A desk stamp shows a sample of its imprint on a card on its curved roof. This part covers the card and keeps it clean. Datum: table plane z = 0, middle of the stamp x = y = 0, front at negative y.

- Card: 88 x 56 x 0.3 mm, to be read through the part and changed by the user.
- Roof: its top is an arc of 200.8 mm radius across x, with its crown at z = 83.4. It runs from y = -31 to 32.4, and its front drops to about z = 70 in the middle. Its upper front edge is rounded to 1.5 mm. A recess in its top, 88.4 x 56.4 mm and 0.35 mm deep, holds the card.
- Side cheeks: inner faces at x = ±45.4.
- Front beads: x = 40.5 outward on both sides, standing out to y = -31.8, flat underside at z = 67.
- Rear openings through the roof, each 6.4 mm wide and ending at y = 30.7: at x = ±15 (from y = 28.9, with a ledge behind whose underside is at z = 77.6) and at x = ±27 (from y = 29.45). Below the ledge the back is open down to the pad tray, whose top is at z = 75.2.
- The handle comes down to z = 87.8 in the middle and 82 at x = ±45.
- 60,000 a year, used indoors.

The card must be readable and the cover must come off by hand, so this is one clear moulding that snaps on. Polycarbonate is chosen for the clips: each rear one bends about 0.45 mm over some 6 mm of length at 1.1 mm thick, a strain of 1.5 x 1.1 x 0.45/6² = 2 %, which would put brittle clear polystyrene at risk.

The pane is 1.2 mm thick and follows the roof's arc. It turns down over the front with a 3 mm outer radius and an equally thick wall. A sharp inside corner would leave only about 0.5 mm of wall in the bend between them, a notch that can crack and that hinders the filling of the front. This corner therefore has a 1.8 mm radius, which keeps the bend 1.2 mm thick and clears the roof's rounded edge. Its top is at z = 84.6, clear of the handle.

Two hooks at the front catch under the beads, and two 6 mm clips at the rear catch under the ledge. To take the cover off, the clips are pushed forward with a fingernail from behind, below the ledge. The clips have to be flexible, so they don't locate the pane. Two stiff tabs, 1.1 mm thick, stand in the outer openings with 0.05 mm in front of them and keep the pane from sliding forward off its hooks. The rear edge is notched above each clip, so that the mould can reach the barb. The gate is on the rear edge, out of view.

The model, in CadQuery:

```python
"""Index window."""

import cadquery as cq

CHEEK_X = 45.4
CROWN = 84.6
ROOF_R = 202
ROOF_T = 1.6
APRON = 14.8
PANE_T = 1.2
PANE_FRONT = -33.2
PANE_REAR = 31.2
CARD_T = 0.3
ROOF_TOP = CROWN - PANE_T
CARD_Z = ROOF_TOP - CARD_T - 0.05
BEAD_X, BEAD_Z, CLIP_X, CLIP_Y, CLIP_W, CLIP_Z, TAB_X, TAB_T = 40.5, 67, 15, 30.6, 6, 77.6, 27, 1.1


def block(x0, x1, y0, y1, z0, z1):
    """A box between two corners."""
    return cq.Workplane("XY", origin=(x0, y0, z0)).box(x1 - x0, y1 - y0, z1 - z0, centered=False)


def pair(shape):
    """A feature and its mirror image."""
    return shape.mirror("YZ", union=True)


def arched(face, half):
    """A section (y, z) carried along the curve of the roof, to x = +-half."""
    axis_z = CROWN - ROOF_R
    return (
        cq.Workplane("YZ")
        .placeSketch(face)
        .revolve(40, (0, axis_z, 0), (1, axis_z, 0))
        .rotate((0, 0, axis_z), (0, 1, axis_z), -20)
        .intersect(block(-half, half, -60, 60, -60, 120))
    )


def vault(crown):
    """All that lies under a curve that runs parallel to the roof."""
    return cq.Workplane("XZ", origin=(0, 60, CROWN - ROOF_R)).circle(ROOF_R - CROWN + crown).extrude(120)


half = CHEEK_X - 0.15
section = (
    cq.Sketch()
    .polygon([
        (PANE_FRONT, CROWN - APRON),
        (PANE_FRONT + PANE_T, CROWN - APRON),
        (PANE_FRONT + PANE_T + 0.2, CROWN - PANE_T),
        (PANE_REAR, CROWN - PANE_T),
        (PANE_REAR, CROWN),
        (PANE_FRONT + 0.2, CROWN),
        (PANE_FRONT, CROWN - APRON),
    ])
    .vertices(cq.selectors.NearestToPointSelector((PANE_FRONT + 0.2, CROWN, 0)))
    .fillet(3)
    .reset()
    .vertices(cq.selectors.NearestToPointSelector((PANE_FRONT + PANE_T + 0.2, CROWN - PANE_T, 0)))
    .fillet(3 - PANE_T)  # keeps the bend as thick as the pane
    .reset()
    .vertices("<X")
    .fillet(0.8)
    .reset()
)
window = arched(section, half)

y = PANE_FRONT + PANE_T - 0.3
hook = (
    cq.Workplane("YZ", origin=(BEAD_X, 0, 0))
    .polyline([
        (y, BEAD_Z - 1.3),
        (-31.8, BEAD_Z - 1.3),
        (-31.3, BEAD_Z - 0.6),
        (-31.3, BEAD_Z - 0.05),
        (-31.95, BEAD_Z - 0.05),
        (-31.95, BEAD_Z + 2),
        (-31.3, BEAD_Z + 2),
        (-31.15, CROWN),
        (y + 0.2, CROWN),
    ])
    .close()
    .extrude(half - BEAD_X)
    .intersect(vault(CROWN - 1))
)
window = window.union(pair(hook))

y = CLIP_Y
window = window.cut(pair(block(CLIP_X - CLIP_W / 2, CLIP_X + CLIP_W / 2, y, y + 1, CLIP_Z, CROWN)))
clip = (
    cq.Workplane("YZ", origin=(CLIP_X, 0, 0))
    .polyline([
        (y - 1, CLIP_Z - 1.8),
        (y - 0.1, CLIP_Z - 1.8),
        (y + 0.55, CLIP_Z - 0.5),
        (y + 0.55, CLIP_Z - 0.05),
        (y + 0.07, CLIP_Z - 0.05),
        (y, CROWN - 1),
        (y - 1.15, CROWN - 1),
    ])
    .close()
    .extrude(CLIP_W / 2, both=True)
)
window = window.union(pair(clip))

tab = (
    block(TAB_X - CLIP_W / 2, TAB_X + CLIP_W / 2, y - TAB_T, y, CLIP_Z, CROWN)
    .intersect(vault(CROWN - 1))
    .cut(vault(CARD_Z - ROOF_T))
)
window = window.union(pair(tab))  # stiff tabs keep the window from sliding off its hooks

result = window
```
